- A finger ring on the end of a coupling's hand lever: the user hooks it to pull the lever open.
- Pull: up to 100 N, many times a day, outdoors and wet.
- It hangs in a closed eye in the lever. Taking the eye's centre as datum, the hole is 3.6 mm across and 5.5 mm long, countersunk to 4.6 mm at both ends.
- It must swing loosely in that hole and not come off in use.
- The lever is already finished when the ring goes on, by hand at a bench, so no heat or welding.
- Room: up to 40 mm across, so that it stays within the coupling's width.
- 40,000 a year.

A closed eye and no welding point to a split ring, wound on like a key ring. It is 28 mm outside and 23.2 mm inside, enough for a finger.

The wire makes 640°, a little under two turns. Over the remaining 80° there is only one wire, about 18 mm long, and that part lies in the eye. Two wires of 2.4 mm wouldn't fit a 3.6 mm hole. One does: its curve over 5.5 mm adds only 0.3 mm.

Under a 100 N pull each arm takes 50 N at a 12.8 mm radius: 640 N·mm / 1.36 mm³ = 470 MPa. Soft stainless would stay open, so I use 301 spring wire, which also stands the wet.

The ring is close-wound at 2.5 mm pitch, leaving 0.1 mm between turns, then cut off and tumbled to take the burrs off its ends.

The part in CadQuery (millimetres):

```python
"""Pull ring. A split ring about Z. Between its two ends runs a single wire, which lies in the lever's eye.

The origin is the ring's centre, not the eye's: the eye sits on the single wire, about 12.8 mm out, at 320 degrees from X.
"""

import math

import cadquery as cq

RING_OD, WIRE_D, RING_WRAP = 28, 2.4, 640  # wound through a little under two turns
RING_R, RING_PITCH = (RING_OD - WIRE_D) / 2, WIRE_D + 0.1
RING_RISE = RING_PITCH * RING_WRAP / 360

coil = cq.Wire.makeHelix(RING_PITCH, RING_RISE, RING_R, center=cq.Vector(0, 0, -RING_RISE / 2))
wire_end = cq.Plane(
    origin=(RING_R, 0, -RING_RISE / 2),
    xDir=(1, 0, 0),
    normal=(0, 2 * math.pi * RING_R, RING_PITCH),
)
ring = cq.Workplane(wire_end).circle(WIRE_D / 2).sweep(coil, isFrenet=True)

result = ring
```
